A screw actuator lifts the forearms of a robot arm by pushing on a pair of lugs. The part asked for joins the actuator's eye to those lugs.

- The eye is 22 mm wide, with a 12.7 mm bore, midway between the lugs.
- The lugs are 12.7 mm thick, with bores of 12.7 mm reamed in line. Their outer faces are 48.4 mm apart.
- The actuator pushes or pulls with up to 9 kN, while the eye swings slowly through less than 100°.
- It must not work its way out under vibration, and must come out in the workshop with hand tools.
- It works outdoors, in rain and dust.
- Two go into each robot, sixty a year.

Across two shear planes, 9 kN gives only 36 MPa. Bending decides. With the load spread evenly over eye and lugs, the moment is 4.5 kN × (17.85 − 5.5) mm = 56 N m, or 280 MPa in a pin of this size. Mild steel would yield; C45 stays below its limit of 340 MPa or more.

The pin is ground to 12.64 mm, which gives a running fit of 0.06 mm in the reamed bores. It has no head: a groove at each end takes a spring clip, so the pin is free once one clip is off. The grooves are 10 mm in diameter and 1.3 mm wide. They start 0.2 mm outside the lugs' faces, where the pin carries no bending.

The ends stand 4.5 mm beyond that, 57.8 mm overall, and are chamfered 1 mm to enter the bores. The pin is zinc plated against rain.

The part in CadQuery (millimetres):

```python
"""Lug pin."""

import cadquery as cq

HALF = 12.7
LEAD_IN = 0.5
RUN = 0.06  # play of a running fit, taken off the shaft
SIDE_PLAY = 0.2
PIN_D = 12.7
EYE_W = 22
CLIPS, PIN_END = {PIN_D: (10, 1.2, 20), 10: (8, 1, 16)}, 4.5  # DIN 6799, by the pin's diameter: groove, thickness, outside
LUG_SPAN = EYE_W + 2 * (LEAD_IN + HALF)

size = PIN_D
grip = LUG_SPAN

d, start, (groove, clip, _) = size - RUN, grip / 2 + SIDE_PLAY, CLIPS[size]

clip_groove = (
    cq.Workplane("XY")
    .workplane(offset=start)
    .circle(size / 2)
    .circle(groove / 2)
    .extrude(clip + 0.1)
)

pin = (
    cq.Workplane("XY")
    .circle(d / 2)
    .extrude(start + PIN_END, both=True)
    .faces("<Z or >Z")
    .edges()
    .chamfer(1)
    .cut(clip_groove)
    .cut(clip_groove.mirror("XY"))
)

result = pin
```
